A worm turns a water cannon's swivel joint and must hold it when the motor is off. Positions run along the worm from the point where it passes the wheel's axis.

- Bronze wheel: 58 teeth, module 2, throated for a right-handed single-start worm 22 mm across its pitch line; centre distance 69.2.
- Torque at the wheel: 60 N m, 120 at peak.
- Angular contact bearings 7001 (12 × 28 × 8), from 57 to 65 at both ends, take the thrust both ways.
- The worm is screwed in through the bearings' bore of 27.98.
- At one end a spur gear, bore 10, sits from 74 to 84 on a key 3 × 3 × 8. A washer and an M4 screw hold it.
- Greased, but beside a waterway whose seal may leak.
- Yearly need: 120.

Leaking water and a hard tooth flank together point to stainless 420, which can be hardened. The worm is turned and threaded, its flanks are induction hardened, its journals ground, and the whole is passivated.

One start on a 22 mm pitch diameter gives a lead angle of 5.2°, shallow enough to lock. The thread is 26 mm across, so it passes the 27.98 bore, and 42 mm long with tapered ends.

Between thread and bearings the shaft is 16 mm. At 120 N m the wheel pushes with about 2.06 kN along the worm and 0.89 kN across it. Over 122 mm between bearings that bends the shaft by 0.05 mm. At 12 mm it would be three times as much. The steps down to the 12.01 journals take the thrust.

The gear's seat ends at 83.5, half a millimetre inside the gear, so the washer clamps the gear and not the shaft.

The part in build123d (millimetres):

```python
"""Swivel worm."""

from dataclasses import dataclass
from functools import cache
from math import asin, cos, degrees, pi, radians, tan
from build123d import *

PITCH = {3: 0.5, 4: 0.7, 5: 0.8, 6: 1, 8: 1.25, 10: 1.5, 12: 1.75, 16: 2}
TAP_DRILL = {3: 2.5, 4: 3.3, 5: 4.2, 6: 5, 8: 6.8, 10: 8.5, 12: 10.2, 16: 14}
CLEARANCE = {3: 3.4, 4: 4.5, 5: 5.5, 6: 6.6, 8: 9, 10: 11, 12: 13.5, 16: 17.5}
KEYS = {10: (3, 3, 1.8), 20: (6, 6, 3.5), 35: (10, 8, 5), 90: (10, 8, 5), 95: (5, 5, 3)}  # by shaft: width, height, depth in the shaft; DIN 6885, but smaller at 90 and 95, which this part doesn't use
SUNK_HEAD = 2.24  # ISO 10642, in diameters


@dataclass
class Holes:
    """Equal holes, each running down the -z of its place. kind: through, sunk (countersunk for a screw d), flat (bottomed), pointed (as drilled), tapped (through) or blind (tapped)."""

    places: list
    d: float
    depth: float
    kind: str = "through"
    reamed: bool = False

    @property
    def drill_depth(self):
        return self.depth + 3 * PITCH[self.d] if self.kind == "blind" else self.depth


def frame(origin, x, z):
    return Plane(origin, x_dir=x, z_dir=z).location


LEAD_ANGLE = degrees(asin(1 / 11))  # the pitch diameter is 11 modules, and the worm locks itself
BACKLASH = 0.1  # in modules
SWIVEL_MODULE = 2
SPUR_W = 10
SPUR_BORE = 10


def worm_lead(module):
    return pi * module / cos(radians(LEAD_ANGLE))


def worm_groove(module):
    """Width of a worm's groove at its root."""
    return worm_lead(module) / 2 + BACKLASH * module - 2.5 * module * tan(radians(20))


TUNNEL_HALF = 65
SWIVEL_WORM_HALF, SPUR_Z, JOURNAL, SPUR_SEAT = 21, 9, 12.01, SPUR_BORE - 0.05
SPUR_END = SPUR_Z + SPUR_W - 0.5
SWIVEL_WORM = [(0, -TUNNEL_HALF), (JOURNAL, -TUNNEL_HALF, 0.5), (JOURNAL, 8 - TUNNEL_HALF), (16, 8 - TUNNEL_HALF), (16, -SWIVEL_WORM_HALF), (26, 5 - SWIVEL_WORM_HALF), (26, SWIVEL_WORM_HALF - 5), (16, SWIVEL_WORM_HALF), (16, TUNNEL_HALF - 8), (JOURNAL, TUNNEL_HALF - 8), (JOURNAL, TUNNEL_HALF + SPUR_Z), (SPUR_SEAT, TUNNEL_HALF + SPUR_Z), (SPUR_SEAT, TUNNEL_HALF + SPUR_END, 0.5), (0, TUNNEL_HALF + SPUR_END)]
SPUR_KEY, SPUR_TAP = (SPUR_Z + SPUR_W / 2 - 0.5, 8), Holes([Pos(0, 0, TUNNEL_HALF + SPUR_END)], 4, 10, "blind")


def chamfered(rows):
    """(radius, z) points of a section, its chamfers cut."""
    points = []
    for k, (d, z, *size) in enumerate(rows):
        here = Vector(d / 2, z)
        for other in (rows[k - 1], rows[(k + 1) % len(rows)]) if size else ():
            corner = here + (Vector(other[0] / 2, other[1]) - here).normalized() * size[0]
            points.append((corner.X, corner.Y))
        if not size:
            points.append((d / 2, z))
    return points


def shape_of(points, plane=Plane.XY):
    with BuildSketch(plane) as sketch:
        with BuildLine():
            Polyline(*points, close=True)
        make_face()
    return sketch.sketch


def section(rows):
    return shape_of(chamfered(rows), Plane.XZ)


@cache
def cutter(d, depth, kind):
    """The room that one hole takes."""
    rows = [(0, 1), (d, 1), (d, -depth), (0, -depth)]
    if kind == "pointed":
        rows[-1] = (0, -depth - d / 2 / tan(radians(59)))
    if kind == "sunk":
        head, clear = SUNK_HEAD * d + 0.1, CLEARANCE[d]
        rows[1:3] = [(head, 1), (head, 0), (clear, (clear - head) / 2), (clear, -depth)]
    if kind == "blind":
        core, end = TAP_DRILL[d], -depth - 3 * PITCH[d]
        rows[-1:] = [(core, -depth), (core, end), (0, end - core / 2 / tan(radians(59)))]
    return Solid.revolve(section(rows).face(), 360, Axis.Z)


def drill(*sets):
    for holes in sets:
        add([place * cutter(holes.d, holes.depth, holes.kind) for place in holes.places], mode=Mode.SUBTRACT)


def cut_worm(module, half):
    """A right-handed groove that passes +x at z = 0."""
    lead, root, depth, low = worm_lead(module), 4.25 * module, 2.5 * module, worm_groove(module) / 2
    high = low + depth * tan(radians(20))
    groove = shape_of([(root, -low), (root + depth, -high), (root + depth, high), (root, low)], Plane.XZ).face()
    turn = Solid.sweep(groove, Edge.make_helix(lead, lead, root), is_frenet=True)
    count = int(half / lead + 0.5) + 1
    for k in range(-count, count):
        add(Pos(0, 0, k * lead) * turn, mode=Mode.SUBTRACT, clean=False)


def key_seat(shaft, z):
    return frame((shaft / 2 - KEYS[shaft][2], 0, z), (0, 0, 1), (1, 0, 0))


def cut_keyseat(shaft, z, length, turn=0):
    with BuildSketch(Plane(Rot(0, 0, turn) * key_seat(shaft, z))) as seat:
        SlotOverall(length, KEYS[shaft][0])
    extrude(seat.sketch, amount=KEYS[shaft][1], mode=Mode.SUBTRACT)


with BuildPart() as worm:
    revolve(section(SWIVEL_WORM), Axis.Z)
    drill(SPUR_TAP)
    cut_keyseat(SPUR_BORE, TUNNEL_HALF + SPUR_KEY[0], SPUR_KEY[1])
    cut_worm(SWIVEL_MODULE, SWIVEL_WORM_HALF)

result = worm.part
```
